- In a laboratory instrument two flat frames travel up and down, one over the other. This part joins each frame to its narrow slide; 600 a year.
- Datum: the middle of the frame's width, and the frame face that looks toward the other frame (z = 0). The frames close to about 6 mm, so nothing may pass z = 0. One yoke is mounted upside down.
- Frame, on the front: 6.5 mm thick, M3 screws at x = ±20 and ±72, 3 mm dowels at ±60, all at z = 3.25. The screws reach 6 mm past the joint.
- Slide, on the back: M4 threads at (±9.5, 9.5) and (0, 15), dowels at (±12, 18). The frame covers part of this area, so nothing may stand out in front.
- Worst load: 120 N along z from a stalled drive, as far out as x = 97 and 78.5 mm in front of the joint with the frame.
- Position matters to a tenth of a millimetre.

The load grows toward the middle, so the shape does too: 6.5 mm high at the ends and 22.5 mm over the slide. All of it stands on one side of z = 0. The outline and both hole patterns are symmetrical, so the same piece works either way up.

It is milled from 8 mm thick 6061, 205 mm long, and anodised. That thickness gives the M3 screws their 6 mm of thread and lets the M4 heads sink 4 mm, flush with the front.

A three-cornered window on each side removes metal near the neutral line. Twist is the hard case: 120 N x 78.5 mm = 9.4 N m. If the lower chord, 7 x 8 mm, took all of it, the shear between the holes would be about 110 MPa; 6061 yields in shear near 160.

The dowel seats for slide and frame are reamed from one zero, so errors don't add up. The frame's dowels are pressed in here; the slide's enter as a slip fit.

The part in CadQuery (millimetres):

```python
"""Yoke."""

import cadquery as cq

ROD_FRAME_W = 205
FRAME_T = 6.5
YOKE_Y = 131
YOKE_T = 8
YOKE_H = 22.5
DOWEL_D, DOWEL_L, TIGHT, SLIP = 3, 8, 2.98, 3.02

# The plate, drawn on its front face
body = (
    cq.Workplane("XZ", origin=(0, YOKE_Y, 0))
    .polyline([
        (ROD_FRAME_W / 2, 0),
        (ROD_FRAME_W / 2, FRAME_T),
        (20.5, YOKE_H),
        (-20.5, YOKE_H),
        (-ROD_FRAME_W / 2, FRAME_T),
        (-ROD_FRAME_W / 2, 0),
    ])
    .close()
    .extrude(-YOKE_T)
    .edges("(|Y and (<X or >X)) exc <Z").fillet(2)
    .edges("|Y and >Z").fillet(5)
)

# A triangular window on each side
triangle = (
    cq.Sketch()
    .polygon([(16.5, 7), (76, 7), (16.5, 18.5), (16.5, 7)])
    .vertices()
    .fillet(2.2)
)
window = cq.Workplane("XZ", origin=(0, YOKE_Y, 0)).placeSketch(triangle).extrude(-YOKE_T)
body = body.cut(window).cut(window.mirror("YZ"))

# Frame dowels, yoke screws and frame screws, from the front
body = (
    body
    .pushPoints([(x, FRAME_T / 2) for x in (-60, 60)])
    .hole(TIGHT)
    .pushPoints([(-9.5, 9.5), (0, 15), (9.5, 9.5)])
    .cboreHole(4.5, 8, 4)
    .pushPoints([(x, FRAME_T / 2) for x in (-72, -20, 20, 72)])
    .hole(3)
)

# Yoke dowels, a slip fit from the back
dowels = [(-12, 18), (12, 18)]
result = (
    body.faces(">Y").workplane()
    .pushPoints(dowels)
    .hole(SLIP, DOWEL_L / 2 + 0.2)
    .pushPoints(dowels)
    .hole(DOWEL_D - 0.2, DOWEL_L / 2 + 0.8)
)
```
